Everything a 20 kg robot carries hangs on this part, the turning end of its wrist, made 3,000 times a year. With the tool's seating face as zero and counting backward, it sits in the inner ring of a crossed roller bearing (70 mm bore, from 25 to 38 mm), is driven from behind by a hollow gear whose own 70 mm spigot fills the last 4 mm of that bearing, and passes through an oil seal for a 75 mm shaft at 12 to 20 mm.
The tool side has a 50 mm spigot, 3 mm long, on a face 70 mm across, and must always come back at the same angle; ten air hoses and a cable have to reach the tool through the middle. The drive gives 60 Nm at peak, the load bends the tool joint with 35 Nm at rest, and coolant sprays the front.

Bearing seat and seal track must run true to each other, so both are turned in one chucking, from C45 hollow bar. For the track that isn't enough: turning leaves a fine spiral that pumps oil or coolant under the lip, and soft C45 wears where coolant brings grit. So both are turned 0.3 mm over size, the track is induction-hardened to 55 HRC, and both are plunge-ground to size in one clamping. The part is blackened.

A 50 mm bore runs right through. It lets the hoses pass and centres the tool's spigot. Outside, a 70 mm journal 9 mm long enters the bearing and ends 0.15 mm short of the gear's spigot. So the gear's screws clamp the inner ring between the gear and the flange's shoulder at 25 mm. The 75 mm seal track follows, and the nose is 71 mm.

The wall is 10 mm, so all the holes share its middle, a 60 mm circle with sixteen places. Twelve are M4 threads for the tool: 4 × 35 / (12 × 0.06) = 190 N on the worst screw. Four are counterbored for the gear's screws, and the tool's flange has to cover them. With a 4.5 mm hole at all sixteen places it lets coolant through the four empty ones onto the screws. So the tool's designer is asked to drill it for its own twelve screws only. Its solid face then closes each 7.5 mm counterbore, outside which the seating face keeps a land of 34.9 - 33.75 = 1.15 mm.

Two 4 mm dowels at the rear take the torque: 60 / (2 × 0.03) = 1 kN each, 80 MPa in shear. A third dowel hole in front, between two screws, fixes the tool's angle.

The model, in OpenSCAD:

```openscad
/*
Flange. x = 0 is the tool's seating face and +X points to the tool, so depths behind the face are negative.

J6_BEARING_AT and J6_BEARING_END count forward from the wrist's bending axis, which lies WRIST behind that face.
*/

$fn = 96;
eps = 0.01;

function polar(r, angle) = [r * cos(angle), r * sin(angle)];
function ring(d, count) = [for (k = [0 : count - 1]) polar(d / 2, 360 * k / count)];

WRIST = 100;
LEAD = 0.6;  // lead-in of seats
PITCH = 0.7;  // M4
CLEAR = 4.5;  // M4
TOOL_BORE = 50;
J6_BEARING = [70, 100, 13];
J6_BEARING_AT = 62;
J6_SEAL = [75, 90, 8];
FLANGE_HOLES = ring(60, 16);
GEAR_SCREWS = [for (k = [1 : 4 : 15]) FLANGE_HOLES[k]];
TOOL_SCREWS = [for (k = [0 : 15]) if (k % 4 != 1) FLANGE_HOLES[k]];
GEAR_DOWELS = [for (k = [3 : 8 : 15]) FLANGE_HOLES[k]];
TOOL_DOWEL = [polar(30, -11.25)];  // 4 H7, clocks the tool
FLANGE_REAR = -34;
FLANGE_NOSE = 70;

J6_BEARING_END = J6_BEARING_AT + J6_BEARING[2];

// Radius and level, with a lead-in at the exposed corners
bore_r = TOOL_BORE / 2;
bearing_r = J6_BEARING[0] / 2;
seal_r = J6_SEAL[0] / 2;
nose_r = FLANGE_NOSE / 2 + 0.5;
FLANGE_PROFILE = [
    [bore_r, FLANGE_REAR + LEAD],
    [bore_r + LEAD, FLANGE_REAR],
    [bearing_r - LEAD, FLANGE_REAR],
    [bearing_r, FLANGE_REAR + LEAD],
    [bearing_r, J6_BEARING_END - WRIST],
    [seal_r, J6_BEARING_END - WRIST],
    [seal_r, -10 - LEAD],
    [seal_r - LEAD, -10],
    [nose_r, -10],
    [nose_r, -LEAD],
    [nose_r - LEAD, 0],
    [bore_r + LEAD, 0],
    [bore_r, -LEAD]
];

// A round hole at each place, between two levels
module drill(places, d, low, high) {
    for (p = places)
        translate([p[0], p[1], low])
            cylinder(d = d, h = high - low);
}

module flange_cuts() {
    // gear screw counterbores
    drill(GEAR_SCREWS, 7.5, -17, eps);

    // gear screw holes
    drill(GEAR_SCREWS, CLEAR, FLANGE_REAR - 0.5, -17 + eps);

    // tool threads, and the drill under the tap
    drill(TOOL_SCREWS, 4, -9.5, eps);
    drill(TOOL_SCREWS, 4 - PITCH, -9.5 - 2 * PITCH, -9.5 + eps);

    // tool dowel hole, and the drill under the reamer
    drill(TOOL_DOWEL, 4, -5, eps);
    drill(TOOL_DOWEL, 4 - 0.25, -5 - 1, -5 + eps);

    // dowel holes, and the drill under the reamer
    drill(GEAR_DOWELS, 4, FLANGE_REAR - eps, FLANGE_REAR + 5);
    drill(GEAR_DOWELS, 4 - 0.25, FLANGE_REAR + 5 - eps, FLANGE_REAR + 5 + 1);
}

module flange() {
    // The turning axis z becomes X
    rotate([90, 0, 90])
        difference() {
            rotate_extrude() polygon(FLANGE_PROFILE);
            flange_cuts();
        }
}

flange();
```
